- Right wall of a patrol robot's frame: joins floor to top plate, carries one wheel's suspension, seats the body covers.
- Datum: the drum-shaped body's cross axis; x forward, y up, "out" from the robot's middle.
- Floor and top plate end 210 out. Top plate: upper face y = 415, within x = ±220. Floor underside: y = -63 within x = ±198, y = 40 beyond; its front lip ends at x = 445, y = 12.
- Covers seat 425 from the axis, facing 0, 38, 90, 142 and 180 degrees. M5 screws: ±105 along the upper three, y = 63 and 117 on the others; 226 out at 38 and 142, where they are the studs of rubber buffers that the hoods rest on, else 279. A steel hoop stands 296 out.
- Suspension: 18 mm bush at (240, 85); 12 mm spigots at (-85, 330) and (125, 161).
- Moving through the wall: a hub 96 across at (0, 45) and a 24 mm screw head at (70, 85), both 50 up and down and 8 forward.
- Bumper stays: M6 at x = ±345 and ±408, y = 56.
- Cables to lamps, sonars and loudspeaker: a grommet for a 30 mm hole at (40, 345).
- Damper force 300 N, 1,500 N when it bottoms, 50 inside the wall; a welded strut takes it from the boss at (-85, 330) up to the top plate.
- Wheel spray. 200 a year.

The wall has to be frame, suspension mount and cover seat at once, so I make it one sheet of 1.9 mm S355, laser-cut, with five flanges bent outward. Each flange's outer face lies 425 mm from the axis and reaches out to the hoop at 296 mm. The flanges stop short of the corners, so no two bends meet.

The hub window runs from x = -58 to 62 and widens to 96 above, where the screw head travels. At full drop the hub's screws clear its lower edge by 3 mm.

An 18.4 mm hole lets the bush through, and holes of 12.2 mm locate the two spigots for welding. An ear at the front slopes down to y = 12 and takes the end of the floor's lip. A 30 mm hole holds the cables' grommet. The remaining windows, including one of 160 × 44 mm in each of the three upper flanges, save weight. Clinch nuts sit in 6.4 mm holes for M5 and 8.7 mm for M6, because the sheet is too thin to tap.

The model, in CadQuery:

```python
"""Right side plate."""

import math
import cadquery as cq

WALL = 3  # formed ASA
DRUM_Z = 155
SKIRT_Z = 92  # lower edge of the body
HOOD_TILT = 52  # a hood's middle, from upright
SEAT = 425  # drum axis to the frame's flanges
COVER_SCREW_X, COVER_SCREW_Y = 105, 279
BUFFER_Y = 226
FASCIA_SCREW_Z = (218, 272)
STAY_SCREWS = (345, 408)
STAY_Z = 211
ARCH_Y = 301
SIDE_T = 1.9
PAN_T = 2.28
FRAME_Y = 210  # inside the side plates
WELL_X, DECK_X, DECK_Z, DECK_LIP = 198, (-418, 445), 195, 28
SIDE_EAR = (380, 410)
HOOP_Y = ARCH_Y - WALL - SIDE_T
END_FLANGE_Z = (204, 286)
SIDE_FLANGE_HALF, FLANGE_WINDOW = 116, (160, 44)
SIDE_WINDOWS = (((-50, 335), (95, 335), (95, 455), (-50, 455)), ((150, 340), (335, 340), (185, 530), (150, 530)), ((-150, 340), (-335, 340), (-185, 530), (-150, 530)),
                ((275, 222), (385, 222), (385, 262), (275, 262)), ((-215, 222), (-385, 222), (-385, 262), (-215, 262)), ((-88, 120), (-168, 120), (-168, 258), (-88, 258)))
HUB_WINDOW = ((-58, 99), (62, 99), (96, 170), (96, 308), (-58, 308))
GROMMET_AT, GROMMET_HOLE = (40, 500), 30
RAIL_Z = 305
LINK_L = 170
DAMPER_BOSS_D = 22.225
KNUCKLE_AT, ROD_FRONT = (70, 240), (125, RAIL_Z + DAMPER_BOSS_D / 2)
PIVOT_AT = (KNUCKLE_AT[0] + LINK_L, KNUCKLE_AT[1])
BUSH_D = 18
DAMPER_LOW = (-85, 245)
DAMPER_L = 240
DAMPER_TOP = (DAMPER_LOW[0], DAMPER_LOW[1] + DAMPER_L)
CLINCH = {3: 4.2, 4: 5.4, 5: 6.4, 6: 8.7}


def sin(degrees):
    return math.sin(math.radians(degrees))


def cos(degrees):
    return math.cos(math.radians(degrees))


def polar(radius, angle):
    return radius * cos(angle), radius * sin(angle)


def grid(pitch, centre=(0, 0)):
    """The corners of a hole pattern; a pitch of 0 leaves one row."""
    return sorted({(centre[0] + i * pitch[0] / 2, centre[1] + j * pitch[1] / 2) for i in (-1, 1) for j in (-1, 1)})


def on_side(x, z):
    """A place on the robot's side, seen from the drum's axis."""
    return x, z - DRUM_Z


FLANGE_ANGLES = (0, 90 - HOOD_TILT, 90, 90 + HOOD_TILT, 180)


def flange_place(angle):
    """On a side plate's flange: z points away from the drum's axis, y outward."""
    return cq.Plane((*polar(SEAT, angle), 0), (*polar(1, angle + 90), 0), (*polar(1, angle), 0))


def flange_span(angle):
    """From where to where a flange runs, and the places of its nuts: those under a hood take its buffers."""
    if angle % 180:
        return (-SIDE_FLANGE_HALF, SIDE_FLANGE_HALF), grid((2 * COVER_SCREW_X, 0), (0, BUFFER_Y if angle % 90 else COVER_SCREW_Y))
    way = cos(angle)
    return sorted(way * (z - DRUM_Z) for z in END_FLANGE_Z), [(way * (z - DRUM_Z), COVER_SCREW_Y) for z in FASCIA_SCREW_Z]


def stay_screws():
    return [(end * x, STAY_Z) for end in (-1, 1) for x in STAY_SCREWS]


DECK_TOP_Z = DECK_Z + PAN_T

edge = SEAT - 2 * SIDE_T
corners = [polar(edge / cos((b - a) / 2), (a + b) / 2) for a, b in zip(FLANGE_ANGLES, FLANGE_ANGLES[1:])]
low = [on_side(-edge, DECK_Z), on_side(-WELL_X, DECK_Z), on_side(-WELL_X, SKIRT_Z)]
lip_x, lip_z = DECK_X[1], DECK_Z - DECK_LIP
ear = [on_side(*at) for at in ((SIDE_EAR[0], DECK_Z), (SIDE_EAR[1], lip_z), (lip_x, lip_z), (lip_x, DECK_TOP_Z), (edge, DECK_TOP_Z))]  # the front lip's end is welded to it

side = cq.Workplane("XY", origin=(0, 0, FRAME_Y))
plate = side.polyline([*corners, *low, *[(-x, y) for x, y in reversed(low[1:])], *ear]).close().extrude(SIDE_T)
for window in (HUB_WINDOW, *SIDE_WINDOWS):
    opening = (
        cq.Workplane("XY", origin=(0, 0, FRAME_Y))
        .polyline([on_side(*at) for at in window])
        .close()
        .extrude(SIDE_T)
        .edges("|Z")
        .fillet(12)
    )
    plate = plate.cut(opening)
for places, diameter in (([PIVOT_AT], BUSH_D + 0.4), ([DAMPER_TOP, ROD_FRONT], 12.2), ([GROMMET_AT], GROMMET_HOLE), (stay_screws(), CLINCH[6])):
    holes = (
        cq.Workplane("XY", origin=(0, 0, FRAME_Y))
        .pushPoints([on_side(*at) for at in places])
        .circle(diameter / 2)
        .extrude(SIDE_T)
    )
    plate = plate.cut(holes)

for angle in FLANGE_ANGLES:
    (start, end), screws = flange_span(angle)
    # a bent sheet with an inside radius of one thickness
    flange = (
        cq.Workplane(cq.Plane((*polar(start, angle + 90), 0), (*polar(1, angle), 0), (*polar(1, angle - 90), 0)))
        .moveTo(edge - 5, FRAME_Y)
        .lineTo(edge, FRAME_Y)
        .tangentArcPoint((SEAT, FRAME_Y + 2 * SIDE_T), relative=False)
        .lineTo(SEAT, HOOP_Y)
        .lineTo(SEAT - SIDE_T, HOOP_Y)
        .lineTo(SEAT - SIDE_T, FRAME_Y + 2 * SIDE_T)
        .tangentArcPoint((edge, FRAME_Y + SIDE_T), relative=False)
        .lineTo(edge - 5, FRAME_Y + SIDE_T)
        .close()
        .extrude(start - end)
    )
    nuts = cq.Workplane(flange_place(angle)).pushPoints(screws).circle(CLINCH[5] / 2).extrude(5, both=True)
    plate = plate.union(flange).cut(nuts)

flange_window = cq.Sketch().rect(*FLANGE_WINDOW).vertices().fillet(12)
for angle in FLANGE_ANGLES[1:-1]:
    opening = (
        cq.Workplane(flange_place(angle))
        .center(0, (FRAME_Y + HOOP_Y) / 2)
        .placeSketch(flange_window)
        .extrude(5, both=True)
    )
    plate = plate.cut(opening)

result = plate
```
